On each shoulder of a costumed reception robot sits a bright metal buckle with two loose rollers. It is decoration, but visitors will finger it and spin the rollers.

Datum is a point on the cloth on top of the shoulder; y runs outward, z up from the cloth. The rollers are 6.35 across, 20.5 long, and turn on 3 mm pins 24 long. The pins lie crosswise, at y = -5, z = 7.5 and at y = 17, z = 9.5, and are held at both ends. Two dome studs decorate the base at y = -6 and y = 6: 3 mm shank, head 7 across and 2.4 high. The underside lies flat on the cloth.

It must stay bright under daily wiping, and no corner may catch a sleeve. 60 a year.

Two pins held at both ends call for a channel: a base and two cheeks, laser-cut in one piece from 1.52 mm stainless steel 304, bent up by 90° and polished. The steel stays bright without plating that fingers would wear through.

The cheeks are 21.0 apart inside, so the 20.5 rollers have 0.5 of end play. Outside they measure 24.1, and the 24 pins end just below the surface. The pin holes are reamed to 2.98 through both cheeks after bending, so they line up and grip.

The base is 35 long, from y = -11 to 24, with 3.1 holes for the studs. The stud heads reach 3.9 above the cloth and the lower roller starts at 4.4, so it spins free.

Each cheek has two lobes, 8 and 11 high above the bend, with a saddle between them. They leave 2 and 3 of metal over the pins, and their corners are rounded.

The model, in build123d:

```python
"""Shoulder buckle."""

import math
from collections import namedtuple
from functools import cache
from build123d import *

THIN = 1.52
X, Y, Z = Vector(1, 0, 0), Vector(0, 1, 0), Vector(0, 0, 1)
DOWEL_PRESS = 0.02
STUD_HOLE = 3.1
BUCKLE_HALF = 9
BUCKLE_STUDS = (-6, 6)
BUCKLE_CHEEK = [(0, -11), (8, -11, 4), (8, 0, 3), (4, 4, 2), (4, 7, 2), (11, 11, 4), (11, 24, 6), (0, 24)]  # up from the bend, and outward along the shoulder
BUCKLE_BARS = [(4.5, -5), (6.5, 17)]
BAR_D = 3
BAR_L = 24


def both(points):
    """Points with their mirror images across x = 0."""
    return [*points, *((-p[0], *p[1:]) for p in reversed(points) if p[0])]


def outline(points, radius=0.0):
    """A face through corners (x, y) or (x, y, corner radius), looking up."""
    twice_area = sum(a[0] * b[1] - b[0] * a[1] for a, b in zip(points, points[1:] + points[:1]))
    points = points if twice_area > 0 else points[::-1]
    face = Face(Wire.make_polygon([p[:2] for p in points]))
    for x, y, *own in points:
        if r := (own[0] if own else radius):
            face = face.fillet_2d(r, [face.vertices().sort_by_distance((x, y, 0))[0]])
    return face


def turned(profile):
    """A solid of revolution about z through (radius, z)."""
    return Solid.revolve(Plane.XZ * outline(profile), 360, Axis.Z)


def facing(at, way):
    """A place whose z points along way."""
    return Location(Plane(at, z_dir=way))


Bore = namedtuple("Bore", "at way d depth thread thread_depth reamed", defaults=(0, 0, False))


def drilled(at, way, d, depth, reamed=False):
    return Bore(Vector(at), Vector(way), d, depth, reamed=reamed)


def cutters(holes):
    """What drill and tap take away: the drill's point stays, and threads are plain."""
    out = []
    for hole in holes:
        r, thread = hole.d / 2, [(hole.thread / 2, hole.thread_depth), (hole.d / 2, hole.thread_depth)] if hole.thread else []
        mouth = (hole.thread or hole.d) / 2
        out.append(facing(hole.at, hole.way) * turned([(0, -0.5), (mouth, -0.5), *thread, (r, hole.depth), (0, hole.depth + 0.6 * r)]))
    return out


Fold = namedtuple("Fold", "web flange half t radius angle sides")


def flange_plane(fold):
    """The inner face of the flange on +x: its x runs away from the bend."""
    a = math.radians(fold.angle)
    origin = (fold.half + fold.radius * math.sin(a), 0, fold.t + fold.radius * (1 - math.cos(a)))
    return Plane(origin, x_dir=(math.cos(a), 0, math.sin(a)), z_dir=(-math.sin(a), 0, math.cos(a)))


def bend_and_flange(fold):
    root = fold.flange.edges().sort_by(Axis.X)[0].bounding_box()
    section = Face(Wire.make_polygon([(fold.half, y, z) for y, z in ((root.min.Y, 0), (root.max.Y, 0), (root.max.Y, fold.t), (root.min.Y, fold.t))]))
    bend = Solid.revolve(section, fold.angle, Axis((fold.half, 0, fold.t + fold.radius), -Y))
    return [bend, Solid.extrude(flange_plane(fold) * fold.flange, flange_plane(fold).z_dir * -fold.t)]


Creased = namedtuple("Creased", "web flaps t radius")  # a faceted plate: its web lies on z = 0, and flaps are bent up from any of its edges
Flap = namedtuple("Flap", "at turn face angle")  # its root passes through at; its own x points the way of turn


def flap_pair(at, turn, face, angle):
    return [Flap(at, turn, face, angle), Flap((-at[0], at[1]), 180 - turn, face.mirror(Plane.XZ), angle)]


def flap_root(flap):
    return Pos(*flap.at) * Rot(Z=flap.turn)


def flap_fold(sheet, flap):
    return Fold(sheet.web, flap.face, 0, sheet.t, sheet.radius, flap.angle, 1)


def creased(sheet, holes=()):
    with BuildPart() as part:
        extrude(sheet.web, sheet.t, dir=Z)
        for flap in sheet.flaps:
            add([flap_root(flap) * solid for solid in bend_and_flange(flap_fold(sheet, flap))])
        if holes:
            add(cutters(holes), mode=Mode.SUBTRACT)
    return part.part


def pierced(face, d, spots):
    """The face with round holes in it."""
    with BuildSketch() as sketch:
        add(face)
        with Locations(*spots):
            Circle(d / 2, mode=Mode.SUBTRACT)
    return sketch.face()


def buckle_sheet():
    ends = BUCKLE_CHEEK[0][1], BUCKLE_CHEEK[-1][1]
    web = pierced(outline(both([(BUCKLE_HALF, y) for y in ends])), STUD_HOLE, [(0, y) for y in BUCKLE_STUDS])
    return Creased(web, flap_pair((BUCKLE_HALF, 0), 0, outline(BUCKLE_CHEEK), 90), THIN, THIN)


def buckle_bars():
    """Their middles, with z along them."""
    return [facing((0, y, 2 * THIN + rise), X) for rise, y in BUCKLE_BARS]


def buckle_holes():
    return [drilled(bar.position - X * (BUCKLE_HALF + 2 * THIN), X, BAR_D - DOWEL_PRESS, BAR_L + 3, reamed=True) for bar in buckle_bars()]


@cache
def make_shoulder_buckle():
    """A channel whose cheeks carry two rollers."""
    return creased(buckle_sheet(), buckle_holes())


result = make_shoulder_buckle()
```
